Background: a measuring tool parks on a two-legged wire stand that swings out from its pole. This part carries the stand. Datum: the pole's axis and the foot of the part's sleeve; "behind" is away from the wheel.

- Pole: 29 mm tube, grooved 1.5 mm deep on the wheel side, with 4 mm blind rivets there at 10.5 and 40.5 mm up.
- Stand: flat legs, 8.8 mm wide and 1.8 mm thick, inner faces 17.4 mm either side of the axis. They turn on a 3.95 mm pin, 21 mm behind and 26 mm up, from straight up through 150 degrees.
- A tension spring of 1.2 mm wire lies 26.5 mm to one side. It hooks on the legs 44.5 mm from the pivot, pulls 16 N at 52 mm between hook centres, and gains 2.3 N per mm.
- Both end positions must hold by themselves. Parked, the feet, 258 mm from the pivot, are pushed outwards with 2.6 N; leaving either end should take at least 5 N there.
- 20,000 a year, outdoors.

The spring should hold both ends, so its line has to cross the pivot on the way. I put its peg 26 mm from the pivot, toward the wheel and almost level with it. The spring is then 52 mm long when stowed, 70.5 mm near 90 degrees, where it pulls 59 N, and 61 mm when parked.

Parked, 38 N on a 16.5 mm lever gives 0.63 N·m, only 2.4 N at the feet. That is less than the 2.6 N load. So the legs also ride over nubs on two springy cheeks, each about 2.4 mm thick, and come to rest between a nub and a stop peg. The nubs overlap the legs by 0.85 mm stowed and 0.9 mm parked. How stiff the cheeks come out needs a sample.

Glass-filled nylon suits both the springing and the riveted sleeve, which is 52 mm long. Slides in the mould form the bore, the room between the cheeks, and the groove that keeps the spring's hook on its peg.

The part in CadQuery (millimetres):

```python
"""Bracket. At each end of the swing the legs ride over a nub on each cheek, which springs aside, and lie between it and a stop."""

import math
import cadquery as cq

DRAFT = 0.6
TUBES = (29, 25, 21)
TUBE_WALL = 1
GROOVE = 1.5
GROOVE_AT = 16.3
SOCKET_TOP = 247.5
SLEEVE_R = 17
RIVETS = (211.5, 235, 258, 288)
RIVET_HOLE = 4.1
RIVET_GRIP = 4.5
BRACKET_H, CHEEK, PIVOT, SPRING_PEG, STOP_D = 52, 17.2, (21, 26), (-5, 25.5), 4.4
NUB_ARM = 21
NUB_D = 6
NUB_H = (1.05, 1.1)
NUB_SLOPE = 35
WIRE = 4.5
PIN_HOLE = 4.1
FLAT_W = 1.96 * WIRE
SWING = 150
SPRING_X = -26.5
HOOK_SLOT = 1.5
PEG_D, NECK = 5.2, 3.2  # the spring's hook lies on a neck of the peg


def peg(at, d, tip, root, angle=DRAFT):
    """A drafted boss along x at a point (y, z), d across at its tip."""
    root_r = d / 2 + abs(root - tip) * math.tan(math.radians(angle))
    return (
        cq.Workplane("XY")
        .polyline([(tip, 0), (tip, d / 2), (root, root_r), (root, 0)])
        .close()
        .revolve(360, (0, 0, 0), (1, 0, 0))
        .translate((0, *at))
    )


def tube_section(d, depth):
    """Round, with a groove in front; all sizes nest."""
    groove = cq.Workplane("XY").center(0, -GROOVE_AT).circle(GROOVE_AT - d / 2 + GROOVE).extrude(depth)
    return cq.Workplane("XY").circle(d / 2).extrude(depth).cut(groove).edges("|Z").edges("<Y").fillet(0.8)


def socket(d, depth, key=6):
    """A drafted room for a tube, from its floor up; the key and two straight ribs hold the tube."""
    r = d / 2 + 0.1
    relief = cq.Workplane(obj=cq.Solid.makeCone(r, r + depth * math.tan(math.radians(DRAFT)), depth))
    key_rib = cq.Workplane("XY").center(0, -d / 2).rect(key, 6).extrude(depth, taper=DRAFT)
    ribs = cq.Workplane("XY").polarArray(d / 2, 30, 120, 2).rect(3, 1.2).extrude(depth, taper=DRAFT)
    return relief.cut(key_rib).cut(ribs).union(tube_section(d, depth))


def rivet_hole():
    """With a flat under the head; z points out of the sleeve."""
    flat = TUBES[0] / 2 - GROOVE - TUBE_WALL + RIVET_GRIP - SLEEVE_R
    return (
        cq.Workplane("XZ")
        .polyline([(0, -6), (RIVET_HOLE / 2, -6), (RIVET_HOLE / 2, flat), (4.4, flat), (4.9, 0.5), (0, 0.5)])
        .close()
        .revolve(360, (0, 0, 0), (0, 1, 0))
    )


def from_pivot(x, y, swing=0):
    """A point (y, z) of the cheek, given from the pivot and swung about it."""
    a = math.radians(swing)
    return (
        PIVOT[0] + x * math.cos(a) - y * math.sin(a),
        PIVOT[1] + x * math.sin(a) + y * math.cos(a),
    )


STOP_OFF = (FLAT_W + STOP_D) / 2 + 0.12
STOPS = [from_pivot(-STOP_OFF, 21), from_pivot(STOP_OFF, 24, -SWING)]  # stowed and parked
NUB_OFF = (FLAT_W + NUB_D) / 2 - 0.25  # the foot of each nub reaches under the leg, so that its slope meets the edge
NUBS = [from_pivot(NUB_OFF, NUB_ARM), from_pivot(-NUB_OFF, NUB_ARM, -SWING)]


def hook_groove():
    """Round the front half of the spring's peg, where the hook bears through all of the swing."""
    plane = cq.Plane(origin=(SPRING_X, *SPRING_PEG), xDir=(0, 1, 0), normal=(1, 0, 0))
    neck = cq.Workplane(plane).circle(NECK / 2).extrude(HOOK_SLOT / 2, both=True)
    back = (
        cq.Workplane(plane)
        .polyline([(0, -NECK / 2), (30, -5), (30, 5), (0, NECK / 2)])
        .close()
        .extrude(HOOK_SLOT / 2, both=True)
    )
    return cq.Workplane(plane).rect(2 * PEG_D, 2 * PEG_D).extrude(HOOK_SLOT / 2, both=True).cut(neck).cut(back)


bracket = (
    cq.Workplane("YZ")
    .polyline([
        (0, 0), (17.5, 0), (21, -2.5), (32, -2.5), (42.5, 11),
        (31.5, PIVOT[1] + 2), (31.5, BRACKET_H), (0, BRACKET_H),
    ])
    .close()
    .extrude(CHEEK, both=True)
    .edges("|X")
    .edges("not <Y")
    .fillet(3)
)

# the room between the cheeks widens toward its open end
half = CHEEK - 2.6
half_end = half + 45 * math.tan(math.radians(DRAFT))
room = (
    cq.Workplane("XY", origin=(0, 0, -10))
    .polyline([(-half, 0), (half, 0), (half_end, 45), (-half_end, 45)])
    .close()
    .extrude(80)
)
bracket = bracket.cut(room).union(cq.Workplane("XY").circle(SLEEVE_R).extrude(BRACKET_H))

for side in (-1, 1):
    for at in STOPS:
        bracket = bracket.union(peg(at, STOP_D, side * 19.4, side * (CHEEK - 1), 0))
        bracket = bracket.union(peg(at, STOP_D, side * 19.4, side * 21, -22))
    for at, high in zip(NUBS, NUB_H):
        bracket = bracket.union(peg(at, NUB_D, side * CHEEK, side * (CHEEK + high), NUB_SLOPE - 90))

bracket = (
    bracket
    .union(peg(SPRING_PEG, PEG_D, SPRING_X - 2.5, -12))
    .cut(cq.Workplane("YZ").center(*PIVOT).circle(PIN_HOLE / 2).extrude(2 * CHEEK, both=True))
    .cut(hook_groove())
)

tube_room = socket(TUBES[0], BRACKET_H / 2).translate((0, 0, BRACKET_H / 2))
bracket = bracket.cut(tube_room).cut(tube_room.mirror("XY", (0, 0, BRACKET_H / 2)))

for z in RIVETS[2:]:
    bracket = bracket.cut(
        rivet_hole().rotate((0, 0, 0), (1, 0, 0), 90).translate((0, -SLEEVE_R, z - SOCKET_TOP))
    )

result = bracket
```
